Each digit of a pneumatic therapy glove is fed by one small tube, which must be connected to the first bellows of its chain. The connector sits in a soft rubber arch on the back of the hand.

Measured along the air axis from the arch's middle, plus toward the bellows:

- Arch: faces at -4 and +4 mm, bore 10.3 mm, with a lead-in that opens to about 11.2 mm at the faces. The rear face has a rounded edge: its flat reaches 6.8 mm to each side of the air axis, but only 5.5 mm above it. The connector goes in from the rear.
- Bellows neck: thin and soft, 10 mm outside, 9.2 mm inside, from 0.9 mm on; it opens into the first fold at 4.7 mm.
- Tube: polyurethane, 4.9 mm outside, 3 mm bore, arriving from the rear on the same axis.
- Air from -60 to +100 kPa. Vacuum draws the connector forward with up to 10.5 N; pressure drives it back with about 7.5 N.
- Joints are made by hand, without glue or clips.
- Quantity: 100,000 a year.

Air pushes this connector both ways, so it must be held in each direction. A 13 mm collar rests on the arch's rear face, outside the lead-in, against the vacuum's pull. At the top the face rounds away under it, so the sides and the lower half carry it: 10.5 N on some 17 mm² below the axis is 0.6 MPa, which the rubber bears. Against the pressure, a 10.9 mm band grips the 10.3 mm bore; a 10.6 mm barb, 5 mm ahead of the middle, would catch in it if the band slipped.

The neck stretches over a 9.8 mm shank and snaps behind that same barb. The arch squeezes it there, from 10.6 to 10.3 mm.

At the rear, a 6.5 mm long barb rises from 3 mm at its tip to a 4.2 mm crest, so the 3 mm tube starts easily and then grips.

The piece is injection moulded in PP, which is stiff enough to hold its barbs in soft neighbours. One stepped pin forms the air way: 1.6 mm through the tube barb, which leaves 0.7 mm of wall at the tip, then 7 mm. Both steps widen 0.6° toward the front, so the pin draws that way.

The model, in CadQuery:

```python
"""Inlet nipple. About the middle of the arch, with +x toward the bellows: a barb for the tube, a collar that stops on the arch, a band for its bore, and a shank and barb for the bellows neck."""

import math
import cadquery as cq

ARCH_L = 8
SEAT_D = 10.3
DRAFT = 1
SHANK_D, CATCH_D, CATCH_X, POINT_D, POINT_X = 9.8, 10.6, 5, 8.6, 7
BAND_D, BAND_L, COUPLER_BORE = 10.9, 1.4, 7
BARB_D, BARB_CREST, BARB_TIP, BARB_L, BARB_CONE = 3.6, 4.2, 3, 6.5, 3
AIR_D, PIN_DRAFT = 1.6, 0.6
COLLAR_D, COLLAR_L = 13, 1.2
SLOPE = math.tan(math.radians(DRAFT))
SHANK = [(0, BAND_D / 2), (BAND_L / 2, SEAT_D / 2), (BAND_L / 2, SHANK_D / 2), (CATCH_X, SHANK_D / 2), (CATCH_X, CATCH_D / 2), (POINT_X, POINT_D / 2), (POINT_X, 0)]


def barb_line():
    """Half the outline of a barb that points to -x from x = 0."""
    crest = BARB_CONE - BARB_L
    return [(-BARB_L, 0), (-BARB_L, BARB_TIP / 2), (crest, BARB_CREST / 2), (crest, BARB_D / 2), (0, BARB_D / 2)]


def air_way(x, run, d=AIR_D):
    """A bore that widens from x on."""
    return cq.Workplane("YZ").workplane(offset=x).circle(d / 2).extrude(run, taper=-PIN_DRAFT)


COLLAR_X = -ARCH_L / 2 - COLLAR_L


def nipple_bore():
    return air_way(COLLAR_X - BARB_L, BARB_L + COLLAR_L).union(air_way(-ARCH_L / 2, ARCH_L / 2 + POINT_X, COUPLER_BORE))


back, lean = -ARCH_L / 2, SLOPE * COLLAR_D / 2
collar = [(COLLAR_X + lean, COLLAR_D / 2), (back, COLLAR_D / 2), (back, SHANK_D / 2), (-BAND_L, SHANK_D / 2)]
nipple = (
    cq.Workplane("XY")
    .polyline([(COLLAR_X + x, r) for x, r in barb_line()] + collar + SHANK)
    .close()
    .revolve(360, (0, 0, 0), (1, 0, 0))
    .cut(nipple_bore())
)

result = nipple
```
